On each side of a tracked robot, five track rollers turn on axles that stand out from the frame. This part joins the axles' outer ends and ties them to two posts. Positions are x from mid-length and h from the wheel axles, in mm.

- Roller axles, M8: x 0, ±103, ±206 at h −45.
- Posts, M8: (±200, 47). Lifting eyes bolt on through the same holes.
- A plastic skirt bolts to the outer face: M5 at x ±51.5 and ±154.5, h −45; M8 at (±167, −18).
- A carrying handle passes through this plane and fills x ±135 from h 21.5 to 46.5.
- The belt's edge runs 2 mm behind the inner face.
- Glass lies at h −97.5; stay 15 above it.
- Worst bending load: 200 N upward at one roller, when a clamp lifts the track.
- Wet, outdoors. 240 a year.

All the holes lie in one plane, so a flat plate does the job: 4 mm 5052, laser-cut, with no bends to upset the roller line.

The handle decides the outline. The plate runs low under it and rises only at the ends to reach the posts, where it stays over 30 mm clear of the tube, room for a gloved hand. That leaves a strip 36 mm high in the middle, which is the weakest place. If I treat it as a beam on the two posts, 400 mm apart, with no help from the other axles, 200 N in the middle gives 20 N m. With the axle hole taken out, the section modulus is about 850 mm³, so the stress is 23 N/mm² against a yield of 193.

The lower edge at h −64 leaves 33 mm over the glass, and the skirt can cover the rest. Corners are rounded to 10 mm, because people lift the machine beside them.

CAD program (CadQuery, mm):

```python
"""Roller carrier."""

import cadquery as cq

CLEAR = {3: 3.2, 4: 4.5, 5: 5.5, 6: 6.6, 8: 8.4}
WHEEL_D = 151
BELT_TOOTH = 2.5
ROLLER_D = 56
ROLLER_PITCH = 103
ROLLER_H = ROLLER_D / 2 + BELT_TOOTH - WHEEL_D / 2
ROLLERS = [(k * ROLLER_PITCH, ROLLER_H) for k in range(-2, 3)]
POSTS = [(-200, 47), (200, 47)]
SKIRT_SCREWS = [(k * ROLLER_PITCH, ROLLER_H) for k in (-1.5, -0.5, 0.5, 1.5)]
SKIRT_EARS = [(-167, -18), (167, -18)]
CARRIER_T = 4


def both_sides(half):
    """A half outline and its mirror image in x."""
    return [*half, *[(-x, y) for x, y in half[::-1]]]


carrier = (
    cq.Workplane("XY")
    .polyline(both_sides([(232, -64), (232, -30), (212, 62), (190, 62), (166, 4), (128, -28)]))
    .close()
    .extrude(CARRIER_T)
    .edges("|Z")
    .fillet(10)
    .faces(">Z")
    .workplane(origin=(0, 0, 0))
    .pushPoints([*ROLLERS, *POSTS, *SKIRT_EARS])
    .hole(CLEAR[8])
    .faces(">Z")
    .workplane(origin=(0, 0, 0))
    .pushPoints(SKIRT_SCREWS)
    .hole(CLEAR[5])
)

result = carrier
```
